A toothed belt is tightened by shifting its idler along a slot in a beam, and this piece is what holds and pulls the idler's axle from beneath. From the slot's middle on the beam's flat underside, the M5 axle screw enters from above by 12 mm and may shift 4 mm either way; an M5 jack screw lies along the slot 7 mm below the underside, its tip 13 mm out from the middle, coming through an end sheet whose inner face is 31 mm out. The belt's two strands at the idler, each at the drive's peak thrust of 60 N or more, pull inward with at least 120 N, the beam's legs leave 90 mm of width, the bay is dry, and 200 pieces are wanted a year.

Two M5 screws meet here at right angles: one clamps the idler, the other draws it outward. A plain block of 6061-T6, 32 x 20 x 14 mm, takes both threads and is milled with its upright corners rounded by 2 mm.

The axle's thread goes right through the 14 mm, so its screw gets its full 12 mm. The jack's thread is 16 mm deep and ends 3.5 mm short of the axle's, so the screws cannot meet.

The block reaches 22 mm outward. In mid-slot the jack screw then engages 9 mm, and at the slot's inner end still 5 mm, one diameter. At the outer end 5 mm remain to the end sheet.

Inward it goes on 10 mm past the axle. That tail and the 20 mm width give the block a long flat seat against the beam, so that it stays square when the axle screw is tightened.

The part in CadQuery (millimetres):

```python
"""Tension block."""

import cadquery as cq

TENSION_L, TENSION_W, TENSION_H, TENSION_TAIL, JACK_HOLE = 32, 20, 14, 10, 16

nut = (
    cq.Workplane("XY", origin=(TENSION_TAIL - TENSION_L, 0, -TENSION_H))
    .box(TENSION_L, TENSION_W, TENSION_H, centered=(False, True, False))
    .edges("|Z")
    .fillet(2)
    .faces(">Z")
    .workplane(origin=(0, 0, 0))
    .hole(5)
    .faces("<X")
    .workplane(origin=(0, 0, -TENSION_H / 2))
    .hole(5, JACK_HOLE)
)

result = nut
```
